Fingers pull a telescopic antenna open by a small knob on the end of a 2 mm steel rod, and the same knob keeps the thin end from hurting anyone. It covers the last 8 mm of the rod, which ends in a 3 mm cone above a neck 1.4 mm thick and 1.2 mm long with a sharp step between them. The knob must go on by a straight push and stay on under a 48 N pull for ten years indoors; 60,000 a year are needed.

Nylon is tough, lets the rod's step bite and moulds cheaply, so the cap is injection moulded in PA6.

It is 14 mm long and 6 mm across at its belly, which lies 3.5 mm above the foot. From there it tapers both ways, to 3.8 mm at the foot and to a rounded nose. The belly is also the natural parting line of the mould.

The hole is plain, 1.8 mm wide and 8 mm deep, so the core pulls out without an undercut. The rod sits in it 0.2 mm tight, and a 0.2 mm chamfer starts it. About 2 mm of wall at the belly backs the grip.

Nylon relaxes under steady stretch. With a 1.9 mm hole, a new cap at the loose end of its tolerance should hold about 60 N, but after ten years perhaps 40 N, which is 8 N short of the 48 N pull. So the hole is 1.8 mm. That at least doubles the stretch, which would take an old cap from 40 to 80 N; if the nylon yields and keeps only half of the gain, it still holds about 60 N. The hole opens by 11% on the rod, so the caps must be pressed on moist, not dry from the mould, and ageing must still be tested.

The model, in FreeCAD:

```python
"""Tip cap."""

from math import radians, tan
import FreeCAD as App
import Part
from FreeCAD import Vector

DRAFT = 1
INNER_D = 2
CAP_D, CAP_L, CAP_BELLY, CAP_FOOT, CAP_NOSE = 6, 14, 3.5, 3.8, 2.4
PRESS = 0.1  # on each side; half of this would relax below the 48 N pull in ten years
BREAK = 0.2
CAP_HOLE, CAP_GRIP = INNER_D - 2 * PRESS, 8  # the cap is pressed home on the rod, and the barb bites in its plain hole


def tangent_arc(start, tangent, end):
    chord = end - start
    along = Vector(chord).normalize()
    toward_mid = Vector(tangent).normalize() + along
    mid = start + toward_mid * (chord.Length / 2 / toward_mid.dot(along))
    return Part.Arc(start, mid, end).toShape()


belly, foot, nose = (
    Vector(CAP_D / 2, 0, CAP_BELLY),
    Vector(CAP_FOOT / 2, 0, 0),
    Vector(CAP_NOSE / 2, 0, CAP_L),
)
profile = Part.Wire(
    [
        tangent_arc(belly, Vector(-tan(radians(DRAFT)), 0, 1), nose),
        Part.LineSegment(nose, Vector(0, 0, CAP_L)).toShape(),
        Part.LineSegment(Vector(0, 0, CAP_L), Vector(0, 0, 0)).toShape(),
        Part.LineSegment(Vector(0, 0, 0), foot).toShape(),
        tangent_arc(belly, Vector(-tan(radians(DRAFT)), 0, -1), foot),
    ]
)

cap = Part.Face(profile).revolve(Vector(0, 0, 0), Vector(0, 0, 1), 360)
top = max(cap.Faces, key=lambda f: f.CenterOfMass.z)
cap = cap.makeFillet(CAP_NOSE / 2, top.Edges)
cap = cap.cut(Part.makeCylinder(CAP_HOLE / 2, CAP_GRIP))
bottom = min(cap.Faces, key=lambda f: f.CenterOfMass.z)
cap = cap.makeChamfer(BREAK, [min(bottom.Edges, key=lambda e: e.Curve.Radius)])

result = cap
Part.show(result)
```
